The bowl of a globe drinks cart is a plastic hemisphere, open at the top. A board in its mouth keeps bottles and glasses upright and the rim round.

Measured from the sphere's centre:
- Shell: inside radius 248 mm, outside 250, cut edge 7 mm below the centre, and not quite true.
- The lid closes just above, so stay below the centre.
- Four bottles up to 80 mm across stand in the middle, on a floor far below.
- Twelve tumblers up to 70 mm across stand round them, on a deck that hangs from this board by three 12 mm rods. The rods are at radius 124, 120 degrees apart, and end 9.9 mm below the centre. The deck carries 30 N.
- A guest may lean on the board with 150 N, 240 mm from the axis.
- Drinks are spilt on it. We need 1,500 a year.

All the openings lie in one plane, so this is a routed board: 12 mm MDF, varnished.

Four 80 mm bottles need a circle of 193 mm; the well is 220. The glasses stand in two curved slots, 84 mm wide on a radius of 180. Over 130 degrees, six glasses sit 81 mm apart, which suits 70 mm tumblers and larger. The webs are 28 mm between well and slots, 25 outside the slots and 68 between their ends.

The rods' circle runs along the middle of the 28 mm web. Their holes are blind, 12.1 mm across and 5 deep, so nothing shows on top and 7 mm of board is left.

A lip, 500 mm across and 4 thick, rests on the shell's cut edge and covers it. The plug below it is 493.8 mm across, with 0.6 mm of play at its lower corner for glue and the shell's error. The leaning hand lands 8 mm from the wall that carries it. The top edges have a 1.5 mm round.

The model, in CadQuery:

```python
"""Rack."""

import math
import cadquery as cq

EASE = 1.5  # round on the edges of boards
GLUE = 0.1
SPHERE_D = 500
SHEET = 4  # the shells are formed from this, so the pole is no thicker
WALL = SHEET / 2  # the mean of a formed wall, which thins toward the rim
RIM = 7
RACK_T, RACK_LIP, WELL_D = 12, 4, 220
SLOT_R, SLOT_W, SLOT_ARC = 180, 84, 130  # two slots for six glasses each
PILLAR_D = 12
PILLAR_R = 124
PILLAR_SUNK = 5
RACK_PLAY = 0.6
INSIDE_R = SPHERE_D / 2 - WALL


def inside(drop, sphere=INSIDE_R):
    """The radius inside the bowl, so far below the equator."""
    return math.sqrt(sphere**2 - drop**2)


def polar(radius, angle):
    a = math.radians(angle)
    return radius * math.cos(a), radius * math.sin(a)


def rack_openings():
    bottom = cq.Workplane("XY", origin=(0, 0, RACK_LIP - RACK_T))
    openings = bottom.circle(WELL_D / 2).extrude(RACK_T)
    inner, outer = SLOT_R - SLOT_W / 2, SLOT_R + SLOT_W / 2
    for middle in (90, 270):
        start, end = middle - SLOT_ARC / 2, middle + SLOT_ARC / 2
        # the outermost points of the round ends
        (sx, sy), (sdx, sdy) = polar(SLOT_R, start), polar(SLOT_W / 2, start - 90)
        (ex, ey), (edx, edy) = polar(SLOT_R, end), polar(SLOT_W / 2, end + 90)
        slot = (
            bottom.moveTo(*polar(outer, start))
            .threePointArc(polar(outer, middle), polar(outer, end))
            .threePointArc((ex + edx, ey + edy), polar(inner, end))
            .threePointArc(polar(inner, middle), polar(inner, start))
            .threePointArc((sx + sdx, sy + sdy), polar(outer, start))
            .close()
            .extrude(RACK_T)
        )
        openings = openings.union(slot)
    return openings


RACK_PLUG = round(inside(RIM + RACK_T - RACK_LIP) - RACK_PLAY, 1)


def rebated(openings):
    """A board that plugs a shell's rim, with a lip on the cut edge at z = 0."""
    return (
        cq.Workplane("XY")
        .circle(SPHERE_D / 2)
        .extrude(RACK_LIP)
        .union(cq.Workplane("XY").circle(RACK_PLUG).extrude(RACK_LIP - RACK_T))
        .cut(openings)
        .faces(">Z")
        .edges()
        .fillet(EASE)
    )


pillar_holes = (
    cq.Workplane("XY", origin=(0, 0, RACK_LIP - RACK_T))
    .polarArray(PILLAR_R, 0, 360, 3)
    .circle((PILLAR_D + GLUE) / 2)
    .extrude(PILLAR_SUNK)
)

result = rebated(rack_openings()).cut(pillar_holes)
```
